Behind each of a robot's two drive motors, a small sensor board reads a disc on the motor's rear shaft, and this part holds the board's 42 mm hexagon standoff (6 mm across flats, M3 thread) to the gearhead. Taking the centre of the gearhead's 37 mm square rear face as datum, with x to the robot's rear and y up, the 26 mm motor leaves that face at (3, 3), tapped M2.5 holes are free at (−14.5, 14.5) and (14.5, 14.5), and the standoff must stand directly above the motor's axis, held by an M3 pan-head screw (5.6 mm head) from the gearhead's side. The load is a board of a few grams, indoors, with some motor vibration; two are needed a year.

The bracket has to reach from two screws beside the motor to a point above it, so a flat plate against the gearhead's rear face will do.

It is laser-cut from 1.5 mm aluminium 5052-H32 and tumbled, with no bends. The plate is 38 mm wide and runs from y = 9 to y = 28. A 13.3 mm radius cut-out clears the motor by 0.3 mm. It leaves a 1.5 mm web beside the nearer M2.5 hole, which is the narrowest place and enough for a board this light.

The standoff's hole is at (3, 23). The gearhead's edge is at y = 18.5, so the 5.6 mm screw head clears it by 1.7 mm; a hole at 21 would put the head against the gearhead. Holes of 2.9 and 3.4 mm together leave 0.4 mm each way to shift the sensor over its disc before tightening; the flat faces, once clamped, hold it square.

The part in build123d (millimetres):

```python
"""Encoder bracket. Origin on the gearhead's centre line; x runs to the robot's rear."""

from build123d import *

SIDES = (-1, 1)  # front, rear
ALU_T = 1.5
FREE_M25 = 2.9
FREE_M3 = 3.4
GEARHEAD = 37
MOTOR_D = 26
MOTOR_OFFSET = 3
CORNER_SCREW = 14.5
STANDOFF_RISE = 23
ENCODER_BRACKET = (9, 28)


def holes(points, d, plane=Plane.XY, depth=None):
    """Holes square to the plane: through all, or to a depth from it."""
    with Locations(plane):
        with Locations(*points):
            Hole(d / 2, depth)


low, high = ENCODER_BRACKET
with BuildPart() as bracket:
    with BuildSketch():
        with Locations((0, (low + high) / 2)):
            RectangleRounded(GEARHEAD + 1, high - low, 3)
        with Locations((MOTOR_OFFSET, MOTOR_OFFSET)):
            Circle(MOTOR_D / 2 + 0.3, mode=Mode.SUBTRACT)
    extrude(amount=ALU_T)
    holes([(s * CORNER_SCREW, CORNER_SCREW) for s in SIDES], FREE_M25)
    holes([(MOTOR_OFFSET, STANDOFF_RISE)], FREE_M3)

result = bracket.part
```
